We need a seat for a screw on a conveyor's leg post. The post is 45 mm square steel tube with a 1.5 mm wall, and its flat is 37 mm wide. A 6 mm steel bracket runs parallel to that flat, with its back 10.3 mm away. An M8 screw, 16 mm long under the head, comes through the bracket square to the post and must be held here.

A second tube slides inside the post, so nothing may stand into the bore. The bracket can push along the post with up to 2,000 N at this screw. The post is welded and powder-coated. Indoor dock, some damp. 21,000 a year.

The post's wall would hold little more than one turn of an M8 thread, and a nut inside would block the sliding tube. So the thread goes outside, in a round boss that also fills the 10.3 mm gap.

It is sawn from 16 mm S235 round bar, which welds readily to the post, and is tapped right through. The screw passes 6 mm of bracket and has 10 mm left, which is eight turns. It ends 0.3 mm short of the post's face, clear of the bore.

With 2,000 N at the bracket's back, the root of the boss sees 2,000 × 10.3 / 377 = 55 N/mm², well under the steel's 235. At 16 mm across, the boss leaves about 10 mm of flat on each side for the weld.

The part in build123d (millimetres):

```python
"""Bracket boss."""

from build123d import *

WIDTH = 584
PLAY = 0.1  # between neighbours on an axle
HUB_L = 25.4
LONG_SPACER = 37.6
BRACKET_SPACER = 9
LINK_T = 2
POST = 45
SCREW_D = 8
BRACKET_T = 6
BOSS_D = 16
POST_X = (WIDTH - POST) / 2
POST_FACE = POST_X - POST / 2
LINK_ROOM = LINK_T + PLAY  # half the room that a lattice takes on an axle
SLEEVE_L = 4 * HUB_L + 3 * LONG_SPACER + 6 * PLAY
LATTICE_X = SLEEVE_L + 2 * PLAY + 2 * LINK_ROOM
BED_X = LATTICE_X + LINK_ROOM + PLAY
BRACKET_X = BED_X + BRACKET_SPACER + PLAY
BRACKET_STEP = POST_FACE - BRACKET_X - BRACKET_T
BASE = (Align.CENTER, Align.CENTER, Align.MIN)
outside = BOSS_D
bore = SCREW_D
length = BRACKET_STEP

with BuildPart() as tube:
    Cylinder(outside / 2, length, align=BASE)
    Hole(bore / 2)

result = tube.part
```
